Two of these bars are the sides of a small frame that hangs between leaf springs and lets a shaker's table move without turning. Datum: bar's centre line at the leaves' mid-height; y along the bar from the frame's middle, x outward.

- One leaf is clamped across the end face at y=95: grip 12 wide, 35 high, M5 at z=±8.5.
- Another is clamped at y=72 on a 12 mm thick pad against the outer face; M5 at z=±8.5.
- Cross bars meet the inner face at y=±58; M4 screws pass from outside at z=±6.5.
- A fixed post begins at y=-66; the moving carrier's edge is at x=-10.
- Each clamp brings up to 7.5 N m in the leaf's plane, reversing at 500 rpm.
- For assembly on a flat plate, its lower edge must lie level with the leaves'.
- 4,000 a year.

The end grip sets the section: 12 x 35 mm, a size sawn from flat bar. With the same height as the leaves, bar and leaves stand on one plate during assembly, and that aligns them. At the side threads 7.5 N m bends it with 7,500 / 1,940 = 4 MPa, and twist brings about 6 MPa in the full section, so aluminium 6061-T6 keeps the moving mass low without strain. It is drilled, tapped, tumbled and anodised.

The bar runs from y=-63 to 95, which leaves 3 mm to the post; its inner face stays 4 mm from the carrier.

The end threads are blind M5, 11 mm deep. Their drilled ends stop about 5 mm short of the side threads at y=72, which go right through. The cross bars' screws pass through 4.5 mm holes, two at each joint, so that a joint can't pivot.

The part in build123d (millimetres):

```python
"""Side bar. Along Y; the inner leaf is clamped to its end, the outer leaf to its side."""

from build123d import *

LEAF_H = 35
SPAN = 144
GRIP = 12
GRIP_SCREWS = [(0, -8.5), (0, 8.5)]
CARRIER = (160, 166)
CROSS_Y = 58
CROSS = (10, 22)
FRAME_SCREWS = [(0, -6.5), (0, 6.5)]
INNER_Y = CARRIER[1] / 2 + GRIP
BAR_END = CROSS_Y + CROSS[0] / 2


def spread(place, points):
    """A pattern of points, laid on a place."""
    return [place * Pos(*p) for p in points]


def blind_thread(d, tapped, drilled):
    """The room of a blind tapped hole, from z = 0 down."""
    core = {2.5: 2.05, 3: 2.5, 4: 3.3, 5: 4.2}[d] / 2
    with BuildPart() as hole:
        with BuildSketch(Plane.XZ):
            Polygon((0, 0), (0, -drilled - 0.6 * core), (core, -drilled), (core, -tapped), (d / 2, -tapped), (d / 2, 0), align=None)
        revolve(axis=Axis.Z)
    return hole.part


BAR_SIDE = Pos(GRIP / 2, 0) * Rot(0, 0, 90) * Rot(90, 0, 0)
BAR_HOLES = [p for y in (-CROSS_Y, CROSS_Y) for p in spread(Pos(0, y) * BAR_SIDE, FRAME_SCREWS)]
BAR_GRIP, BAR_END_GRIP = spread(Pos(0, SPAN / 2) * BAR_SIDE, GRIP_SCREWS), spread(Pos(0, INNER_Y) * Rot(-90, 0, 0), GRIP_SCREWS)

with BuildPart() as bar:
    with Locations((0, (INNER_Y - BAR_END) / 2)):
        Box(GRIP, BAR_END + INNER_Y, LEAF_H)
    with Locations(*BAR_END_GRIP):
        add(blind_thread(5, 11, 14), mode=Mode.SUBTRACT)
    with Locations(*BAR_GRIP):
        Hole(2.5)  # M5
    with Locations(*BAR_HOLES):
        Hole(2.25)

result = bar.part
```
